One plate is to carry a truck's control units, about 3 kg, so that they can be mounted on the bench. 300 a year.

Datum: truck centreline x, floor z, in mm.

- Six M6 bosses: x −312, 180 and 312, at z 572 and 757.
- Ear screws, M4: computer x −313/−159, z 690; converter −303/−189, z 603; sounder −175/−105, z 596; contactor −92/2, z 596; fuse box 16/154, z 598; safety relay 93/175, z 700.
- Circuit board, M3: x −135, −62, 12 and 85, at z 650 and 750.
- Cable rail, M5: x −150 and 157, z 635.

Room: x ±333, below a beam at z 775 and above the lift's screw head, which rises to z 553. The bosses stand 14.5 mm off the wall, and a sliding hatch rises behind the plate. The computer draws 30 W and the converter gets warm.

The units screw on from the front only, because the wall is 14.5 mm behind and a hatch moves in the gap. So the plate itself must hold the threads. At 4.76 mm it gives an M4 screw nearly seven turns, and no nuts stick out towards the hatch.

I choose aluminium 5052-H32: it spreads the heat of the computer and converter, needs no paint, and weighs 652 × 208 × 4.76 mm × 2.7 g/cm³ = 1.7 kg. Laser cutting gives the outline and all holes in one pass; only tapping follows.

The plate spans x ±326 and z 560 to 768. That leaves 7 mm to each side, to the beam above and to the lift's screw below. Its corners have a 6 mm radius.

The six mounting holes are 7.5 mm for M6 screws. The bosses are welded to the wall, and the extra 1.5 mm takes up their scatter, so the loaded plate drops on without filing.

The part in build123d (millimetres):

```python
"""Electrical plate."""

from functools import cache
from build123d import *

T5 = 4.76
PANEL_Y, PANEL_Z = 40, (560, 768)
PANEL_FACE = PANEL_Y + T5
PANEL_SCREWS = [(x, z) for x in (-312, 180, 312) for z in (572, 757)]
BOARD_X = -25
BOARD_Z = 700
BOARD_HOLES = [(x, y) for x in (-110, -37, 37, 110) for y in (-50, 50)]
PANEL_UNITS = {"Computer": (140, 110, 55, -236, 690), "Converter": (100, 52, 30, -246, 603), "Sounder": (56, 52, 22, -140, 596), "Safety relay": (68, 96, 90, 134, 700),
               "Fuse box": (124, 70, 40, 85, 598), "Contactor": (80, 56, 55, -45, 596)}  # width, height, depth, then x and z of the middle
DECK_UNITS = {"Traction drive": (104, 52, 150, 296, 300), "Steering drive": (104, 40, 120, -296, 300)}
CABLE_RAIL_Z = 632
RAIL_PILLARS = [(x, CABLE_RAIL_Z + 3) for x in (-150, 157)]
ADD = Mode.ADD
CUT = Mode.SUBTRACT
X, Y, Z = Vector(1, 0, 0), Vector(0, 1, 0), Vector(0, 0, 1)
SIDES = (-1, 1)


def sketch_plane(axis, a):
    if isinstance(axis, Plane):
        return axis.offset(a), axis.z_dir
    return {"x": (Plane.YZ.offset(a), X), "y": (Plane.XZ.offset(-a), Y), "z": (Plane.XY.offset(a), Z)}[axis]


def outline(plane, corners):
    """A polygon; a corner's third number is its radius."""
    if sum(p[0] * q[1] - p[1] * q[0] for p, q in zip(corners, [*corners[1:], corners[0]])) < 0:
        corners = corners[::-1]
    with BuildSketch(plane) as sketch:
        Polygon(*[c[:2] for c in corners], align=None)
        for c in corners:
            if len(c) > 2 and c[2]:
                fillet(sketch.vertices().sort_by_distance((c[0], c[1], 0))[0], c[2])
    return sketch.sketch


def plate(axis, corners, a, b, mode=ADD):
    plane, way = sketch_plane(axis, min(a, b))
    extrude(outline(plane, corners), abs(b - a), dir=way, mode=mode)


def rounds(axis, centres, d, a, b, mode=ADD):
    plane, way = sketch_plane(axis, min(a, b))
    with BuildSketch(plane) as sketch:
        with Locations(*centres):
            Circle(d / 2)
    extrude(sketch.sketch, abs(b - a), dir=way, mode=mode)


def holes(axis, centres, d, a, b):
    rounds(axis, centres, d, a, b, CUT)


def rect(u0, u1, v0, v1, r=0):
    return [(u0, v0, r), (u1, v0, r), (u1, v1, r), (u0, v1, r)]


def moved(points, u, v):
    return [(p[0] + u, p[1] + v, *p[2:]) for p in points]


UNIT_EARS = {name: [(s * (size[0] / 2 + 7), 0) for s in SIDES] for name, size in {**PANEL_UNITS, **DECK_UNITS}.items()}


@cache
def make_electrical_plate():
    with BuildPart() as part:
        plate("y", rect(-326, 326, *PANEL_Z, 6), PANEL_Y, PANEL_FACE)
        holes("y", PANEL_SCREWS, 7.5, PANEL_Y, PANEL_FACE)
        holes("y", [(size[3] + u, size[4]) for name, size in PANEL_UNITS.items() for u, _ in UNIT_EARS[name]], 4, PANEL_Y, PANEL_FACE)
        holes("y", moved(BOARD_HOLES, BOARD_X, BOARD_Z), 3, PANEL_Y, PANEL_FACE)
        holes("y", RAIL_PILLARS, 5, PANEL_Y, PANEL_FACE)
    return part.part


result = make_electrical_plate()
```
